A welding robot stands on a short steel pedestal. This part closes the pedestal's top and carries the robot's foot. Datum: the pedestal's vertical axis.

- Below: a steel tube, 273 mm outside, 8 mm wall, to which the part is welded all round.
- Above: a cast foot, 283 mm square, with four M16 screws on a 240 mm square. They reach 23 mm below the foot's underside.
- Two 10 mm dowels, 20 mm long, locate the foot at (126, 90) and (−126, 90) mm. They stand 7 mm proud.
- Load: 1,700 N·m tilting and 900 N·m twisting, reversing.
- The foot must sit flat after welding, and the robot must return to the same place when it is changed.
- Dry workshop, with weld spatter.
- 400 a year.

The screws reach 23 mm down, so a 25 mm S235 plate gives them full thread without nuts. S235 also welds readily to the tube. Welding pulls the plate out of flat, so 0.5 mm is ground off afterwards and 24.5 mm remains.

The outline is laser-cut to the foot's own 283 mm square. The M16 threads lie 170 mm from the axis and the tube's outside at 136.5 mm, which leaves them clear of the weld. If one corner takes all the tilt, its screw pulls 1,700 / 0.34 = 5 kN. Over the 33 mm overhang and an 80 mm width that bends the plate at 5,000 × 33 / 8,000 = 21 MPa.

Both dowel holes are reamed to 10 mm right through. They too lie outside the tube, so a dowel can be driven out from below.

CAD program (FreeCAD, mm):

```python
"""Top plate."""

import FreeCAD as App
import Part
from FreeCAD import Vector


def corners(x, y):
    return [(x, y), (-x, y), (-x, -y), (x, -y)]


def drilled(points, d, depth):
    return [Part.makeCylinder(d / 2, depth, Vector(x, y, TOP_T), Vector(0, 0, -1)) for x, y in points]


FOOT = 283
FOOT_BOLTS = 240
FOOT_DOWELS = [(126, 90), (-126, 90)]
FOOT_DOWEL_D = 10
PLATE_T = 25
TOP_T = PLATE_T - 0.5  # ground flat after welding

piece = Part.makeBox(FOOT, FOOT, TOP_T, Vector(-FOOT / 2, -FOOT / 2, 0))
piece = piece.makeFillet(4, [e for e in piece.Edges if e.BoundBox.ZLength > TOP_T / 2])

cuts = drilled(corners(FOOT_BOLTS / 2, FOOT_BOLTS / 2), 16, PLATE_T + 5)
cuts += drilled(FOOT_DOWELS, FOOT_DOWEL_D, PLATE_T + 2)

result = piece.cut(cuts)
Part.show(result)
```
